Needed: the innermost of three nested shafts in a robot's wrist. It takes the last axis's drive from a plug-on sleeve to a small mitre gear.

All positions run from the apex of the gear's pitch cone:
- mitre gear, bore 10.02 mm with a keyway for a 3 mm key, from 11 to 23 mm
- ball bearing 10 × 22 × 6, from 23 to 29
- lip seal for a 10 mm shaft, from 145 to 148, with oil on the gear's side
- ball bearing 10 × 15 × 4, from 150.5 to 154.5
- sleeve, bore 10.04 with the same keyway, from 154.5 on; the next shaft begins inside it at 172

Between the bearings the shaft runs inside a hollow shaft with a 13 mm bore that turns at another speed. Peak torque is 2 N·m, reversing, at up to 5,100 rpm. Gear and first bearing must not shift along the shaft. 1,500 a year.

The bearings and the 13 mm bore around it leave little choice of diameter. The shaft is 10 mm at its seats and 12 mm between them, with 0.5 mm of air all round.

The step at 29 mm is the stop for the first bearing. Bearing and gear are held between it and a circlip in a groove at the front end, so neither can shift. The shaft ends at 171 mm, 1 mm short of its neighbour in the sleeve.

Two 3 mm keys carry the torque. At the keyed section, taken as 8.2 mm, 2 N·m gives about 18 MPa, so strength is no issue. Wear under the seal is. I therefore use 42CrMo4, which can be induction hardened there to 56 HRC, 0.7 mm deep, and ground without lead so that it does not pump oil. The shaft is turned, its key seats are milled, the journals are ground to k5, and it is left bare and oiled. A phosphate coat, some micrometres thick, would use up the 6 µm of k5 and roughen the track of the seal.

The model, in FreeCAD:

```python
"""A6 pinion shaft."""

import FreeCAD as App
import Part
from FreeCAD import Vector

LEAD_IN = 0.4  # chamfer on seats and shaft ends
JOURNAL = 10 + 0.006  # k5, ground
MITRE_FRONT = 11
KEY_WIDTH, KEY_LENGTH = 3, 8
KEY_HEIGHT = 3
KEY_SEAT = 1.8
CLIP_GROOVE, CLIP_THICKNESS = 9.6, 1
STUB_END = {"A5": 155, "A6": 171}  # each hollow input shaft carries the seal and second bearing of the next in its end


def key_slot(d, z):
    """The metal that a key's seat takes out of the +X side of a shaft, centred at z."""
    x = d / 2 - KEY_SEAT
    r = KEY_WIDTH / 2
    low, high = z - KEY_LENGTH / 2, z + KEY_LENGTH / 2
    outline = Part.Wire([
        Part.LineSegment(Vector(x, r, low + r), Vector(x, r, high - r)).toShape(),
        Part.Arc(Vector(x, r, high - r), Vector(x, 0, high), Vector(x, -r, high - r)).toShape(),
        Part.LineSegment(Vector(x, -r, high - r), Vector(x, -r, low + r)).toShape(),
        Part.Arc(Vector(x, -r, low + r), Vector(x, 0, low), Vector(x, r, low + r)).toShape(),
    ])
    return Part.Face(outline).extrude(Vector(KEY_HEIGHT, 0, 0))


start, end = MITRE_FRONT - 2.5, STUB_END["A6"]
groove = MITRE_FRONT - 1.1
groove_end = groove + CLIP_THICKNESS + 0.1
collar, collar_end = 29, STUB_END["A5"] - 12

# (radius, z)
points = [
    (0, start),
    (10 / 2 - LEAD_IN, start),
    (10 / 2, start + LEAD_IN),
    (10 / 2, groove),
    (CLIP_GROOVE / 2, groove),
    (CLIP_GROOVE / 2, groove_end),
    (JOURNAL / 2, groove_end),
    (JOURNAL / 2, collar),
    (12 / 2 - LEAD_IN, collar),
    (12 / 2, collar + LEAD_IN),
    (12 / 2, collar_end - LEAD_IN),
    (12 / 2 - LEAD_IN, collar_end),
    (JOURNAL / 2, collar_end),
    (JOURNAL / 2, end - LEAD_IN),
    (JOURNAL / 2 - LEAD_IN, end),
    (0, end),
]
half = Part.Face(Part.makePolygon([Vector(r, 0, z) for r, z in points + points[:1]]))
shaft = half.revolve(Vector(0, 0, 0), Vector(0, 0, 1), 360)

for d, z in [(10, 17), (10, STUB_END["A6"] - 7)]:
    shaft = shaft.cut(key_slot(d, z))

result = shaft
Part.show(result)
```
